- Lifts a 110 g toy with four rotors; this one turns clockwise seen from above. Heights are from the hub's underside.
- It must give 0.27 N at about 5,800 rpm for 2.8 N mm of torque, and 0.4 N at 7,200 rpm.
- The next rotor's axis is 125 away, and its propeller is equally large.
- It sits on a plastic stub: 3.2 across at the foot with a taper of 0.55° a side, then from 6.0 to 8.8 high 3.05 across with two flats 2.6 apart. The stub's end is cored for a 1.4 x 5 tapping screw, whose head is 2.7 wide.
- The motor's cover comes up to 3.7 below the hub, 3 to 15 from the axis.
- It hits walls, furniture and fingers.
- 600,000 a year, spares included.

Because it will hit things, the propeller is moulded in PP, which bends where a stiffer plastic would chip.

Power is scarce: 2.8 N mm at 5,800 rpm is 1.7 W, which asks for a large, slow disc. At 117 mm in diameter it still leaves 8 mm to the neighbour's tips. The blade is widest, about 17 mm seen from above, at a radius of 17 mm. Its angle falls from 23° there to 11° at 48 mm, since the outer part moves faster. It thins from 2.2 mm at the root to 0.8 mm at the tip, and the edges are kept at 0.55 mm or more, all measured upright, so that the mould fills. Square to the blade the trailing edge comes down to about 0.47 mm, which PP still fills from the thicker middle.

The blades leave the hub high up, so they clear the motor's cover by about 9 mm. The hub is 14 mm high. Its socket follows the stub's taper and flats with 0.08 mm of play. A web 1.2 mm thick takes the screw's head, sunk in a 3.6 mm well.

The anticlockwise propeller fits the same stub, and without a mark only the twist of the blades would tell the two apart. One of the wrong hand pushes its corner down and tips the toy over at take-off. So this one has a raised letter A on top of each blade, 9.5 to 12.5 mm from the axis, 3 mm high and 0.2 mm proud. Its counterpart's designer is asked for a B of the same size and place. The letters help only if the toy shows where each belongs, so the top shell's designer is asked for letters of that size over the arms' hinges: an A for the two rotors that turn clockwise, a B for the other two. The stub still takes either propeller, so someone who overlooks the letters can still mix them up.

The part in build123d (millimetres):

```python
"""Propeller A."""

from math import radians, tan
from build123d import *

DRAFT = 1.0  # degrees, on the screw's well
SEAT_D = 3.1
SEAT_L = 8.8
SEAT_FLATS = 2.6
HUB_L, HUB_D, HUB_TOP_D, HUB_WEB = 14.0, 5.0, 7.0, 1.2
HUB_OVAL = (6.0, 2.5, 11.6)  # the oval boss along the blades: half its length and width, the height of its foot
BLADE = [(2.2, 1.9, 12.9, -1.9, 12.0, 2.2), (4.5, 3.0, 13.0, -2.4, 10.2, 2.2), (8, 5.2, 13.2, -4.6, 7.6, 1.8), (13, 7.2, 13.3, -8.4, 6.0, 1.4), (17, 7.5, 13.4, -9.8, 6.0, 1.2),
         (28, 7.4, 13.6, -8.0, 8.2, 1.1), (38, 6.9, 13.7, -6.2, 10.2, 1.0), (48, 6.2, 13.7, -4.9, 11.5, 0.9), (54, 5.4, 13.6, -4.1, 12.0, 0.9), (57, 4.2, 13.4, -3.3, 12.2, 0.8),
         (58.5, 1.8, 13.0, -1.2, 12.5, 0.8)]
BLADE_EDGE, CAMBER = 0.55, 0.05  # the edges are blunt enough to fill
LETTER_R, LETTER_PROUD = 9.5, 0.2  # the A on each blade: its foot's distance from the axis, and its rise over the blade
LETTER = [(0, -1.4), (3, -0.35), (3, 0.35), (0, 1.4), (0, 0.9), (0.7, 0.655), (0.7, -0.655), (0, -0.9)]  # outward from its foot, and across
LETTER_EYE = [(1.2, -0.48), (2.57, 0), (1.2, 0.48)]


def slope(angle):
    return tan(radians(angle))


def slab(x0, x1, y0, y1, z0, z1):
    return Solid.make_box(abs(x1 - x0), abs(y1 - y0), abs(z1 - z0), Plane((min(x0, x1), min(y0, y1), min(z0, z1))))


def peg(at, d, z0, z1, draft=DRAFT):
    """A boss or bore that is d across at z0 and narrows by its draft toward z1."""
    place, high = Plane((at[0], at[1], z0), z_dir=(0, 0, z1 - z0)), abs(z1 - z0)
    return Solid.make_cone(d / 2, d / 2 - high * slope(draft), high, place) if draft else Solid.make_cylinder(d / 2, high, place)


def turned(*profile):
    """A solid of revolution about z from its corners (r, z)."""
    return Solid.revolve(Face(Wire.make_polygon([(r, 0, z) for r, z in profile])), 360, Axis.Z)


def smooth(rows, x):
    """The row at x, on curves through the given rows that never overshoot them."""
    rates = [[(v - u) / (b[0] - a[0]) for u, v in zip(a, b)] for a, b in zip(rows, rows[1:])]
    rises = [rates[0], *([2 * p * q / (p + q) if p * q > 0 else 0 for p, q in zip(a, b)] for a, b in zip(rates, rates[1:])), rates[-1]]
    k = max([0] + [i for i, row in enumerate(rows[:-1]) if row[0] <= x])
    step = rows[k + 1][0] - rows[k][0]
    t = (x - rows[k][0]) / step
    return [(1 + 2 * t) * (1 - t) ** 2 * a + t * (1 - t) ** 2 * step * p + t * t * (3 - 2 * t) * b + t * t * (t - 1) * step * q
            for a, b, p, q in zip(rows[k], rows[k + 1], rises[k], rises[k + 1])]


def keyed(d, flats, z0, z1):
    """The socket's upper part, with a flat each side."""
    return peg((0, 0), d, z0, z1, 0) & slab(-d, d, -flats / 2, flats / 2, z0, z1)


def camber_line(station, hand, lift=(0, 0)):
    """Leading edge, middle and trailing edge of a blade's section, lifted by so much at the edges and in the middle."""
    r, y0, z0, y1, z1, _ = station
    return [Vector(r, hand * y0, z0 + lift[0]), Vector(r, hand * (y0 + y1) / 2, (z0 + z1) / 2 + CAMBER * (y0 - y1) + lift[1]), Vector(r, hand * y1, z1 + lift[0])]


def blade_stations():
    tip = BLADE[-1][0]
    return [smooth(BLADE, r) for r in (BLADE[0][0], 4, 6, 8, 10.5, 13, 16, 20, 25, 30, 35, 40, 45, 49, 52, tip - 3.5, tip - 2, tip - 1, tip - 0.4, tip)]


def blade(hand):
    sections = []
    for station in blade_stations():
        edge = max(BLADE_EDGE, station[5] - 0.7) / 2
        top, bottom = (camber_line(station, hand, (way * edge, way * station[5] / 2)) for way in (1, -1))
        sections.append(Wire([Edge.make_spline(top), Edge.make_line(top[2], bottom[2]), Edge.make_spline(bottom[::-1]), Edge.make_line(bottom[0], top[0])]))
    return Solid.make_loft(sections)


def hub_socket():
    return [peg((0, 0), SEAT_D + 0.18, 0, SEAT_L - 2.7, 0.55), keyed(SEAT_D + 0.02, SEAT_FLATS + 0.08, SEAT_L - 2.8, SEAT_L)]


def screw_well():
    return peg((0, 0), 3.6, HUB_L + 0.5, SEAT_L + HUB_WEB)


def letter(hand):
    """A raised A that follows the top of a blade, its foot toward the hub."""
    outline, eye = [Solid.extrude(Face(Wire.make_polygon([(LETTER_R + x, y, 0) for x, y in corners])), Vector(0, 0, HUB_L + 1)) for corners in (LETTER, LETTER_EYE)]
    return (Pos(0, 0, LETTER_PROUD) * blade(hand) & outline) - eye


hand = -1

with BuildPart() as prop:
    add(turned((0, 0), (HUB_D / 2, 0), (HUB_D / 2 + 0.5, HUB_L - 4.5), (HUB_TOP_D / 2, HUB_L - 2.8), (HUB_TOP_D / 2, HUB_L - 0.3), (HUB_TOP_D / 2 - 0.3, HUB_L), (0, HUB_L)))
    with PolarLocations(0, 2):
        add(blade(hand))
    with BuildSketch(Plane.XY.offset(HUB_OVAL[2])):
        Ellipse(*HUB_OVAL[:2])
    with BuildSketch(Plane.XY.offset(HUB_L - 0.1)):
        Ellipse(HUB_OVAL[0] - 0.3, HUB_OVAL[1] - 0.1)
    loft()
    add(hub_socket(), mode=Mode.SUBTRACT)
    add([screw_well(), peg((0, 0), 1.6, SEAT_L - 1, HUB_L, 0)], mode=Mode.SUBTRACT)
    with PolarLocations(0, 2):
        add(letter(hand))  # tells it from its counterpart, which fits the same stub

result = prop.part
```
